Room air, 730 m³/h, has to be led from a flat guard into a spinning fan wheel with little leakage back. The ring hangs under the guard on four M4 studs, on a 280 mm circle at 45° to the guard's sides. Measured down from the guard's underside, the wheel's mouth begins at 25 mm; it is 220 mm across at its lip and turns at up to 1500 rpm. The running gap should be 2 to 5 mm. The ring lifts off with the guard and must pass a 365 mm round opening. The loads are small: the ring's own weight, about 2 N, and the fan's pressure, up to 290 Pa, which presses the ring up against the guard with about 10 N. One goes into each of 600 units a year.

The shape is a bell mouth: a flat rim for the studs, a rounded entry and a short neck. Spinning forms it from a flat disc over a simple former, which suits 600 a year, and 1.5 mm aluminium 5052-H32 can take so shallow a form. The neck's bottom is trimmed out and four 4.5 mm holes are drilled.

The throat is 212 mm, so the neck is 215 mm outside and leaves (220 - 215)/2 = 2.5 mm to the wheel's lip. The neck reaches about 30.7 mm down and so overlaps the mouth by more than 5 mm; leaking air must turn back on itself to get through.

A 20 mm entry radius guides the air in without a sharp edge. The rim, 300 mm across, keeps a flat band 24 mm wide for the nuts and passes the 365 mm opening.

The part in FreeCAD (millimetres):

```python
"""Inlet ring, drawn upside down: z = 0 is the rim's face against the guard's underside, and +z points down to the wheel."""

import math

import FreeCAD as App
import Part
from FreeCAD import Vector

MEDIUM = 1.5
CLEAR = {3: 3.4, 4: 4.5, 5: 5.5, 6: 6.6}
THROAT_D, RING_D, RING_R, RING_H, RING_PCD, RING_STUDS = 212, 300, 20, 30, 280, 4
BELL_LIP = 0.5


def punches(places, d):
    """What a hole takes out of the sheet at each fastener's place."""
    return [Part.makeCylinder(d / 2, 10, p - Vector(0, 0, 5)) for p in places]


def side(outside, r, end, low, high, radius, lip):
    """One side of the sheet in the XZ plane: along the rim, up the neck and in over its bottom."""
    k = math.sqrt(0.5)
    a = Vector(r + radius, 0, low + radius)  # centres of the two bends
    b = Vector(r - lip, 0, high - lip)
    p = [
        Vector(outside / 2, 0, low),
        a + Vector(0, 0, -radius),
        a + Vector(-radius, 0, 0),
        b + Vector(lip, 0, 0),
        b + Vector(0, 0, lip),
        Vector(end, 0, high),
    ]
    return [
        Part.LineSegment(p[0], p[1]).toShape(),
        Part.Arc(p[1], a + Vector(-radius * k, 0, -radius * k), p[2]).toShape(),
        Part.LineSegment(p[2], p[3]).toShape(),
        Part.Arc(p[3], b + Vector(lip * k, 0, lip * k), p[4]).toShape(),
        Part.LineSegment(p[4], p[5]).toShape(),
    ]


def bell(throat, outside, radius, height):
    """A spun bell mouth: a flat rim on z = 0 that curves up into a neck, whose bottom is cut out."""
    r, t = throat / 2, MEDIUM
    air = side(outside, r, r / 2, 0, height, radius, 2 * t)
    back = side(outside, r + t, r / 2, t, height + t, radius - t, 3 * t)
    inner = Part.LineSegment(Vector(r / 2, 0, height), Vector(r / 2, 0, height + t)).toShape()
    outer = Part.LineSegment(Vector(outside / 2, 0, t), Vector(outside / 2, 0, 0)).toShape()
    profile = Part.Face(Part.Wire(air + [inner] + back[::-1] + [outer]))
    spun = profile.revolve(Vector(0, 0, 0), Vector(0, 0, 1), 360)
    return spun.cut(Part.makeCylinder(r - BELL_LIP, height + t + 2, Vector(0, 0, -1)))


def ring_of(pcd, count):
    angles = [math.radians(45 + 360 * k / count) for k in range(count)]
    return [Vector(pcd / 2 * math.cos(a), pcd / 2 * math.sin(a), 0) for a in angles]


ring = bell(THROAT_D, RING_D, RING_R, RING_H)
ring = ring.cut(punches(ring_of(RING_PCD, RING_STUDS), CLEAR[4]))

result = ring.removeSplitter()
Part.show(result)
```
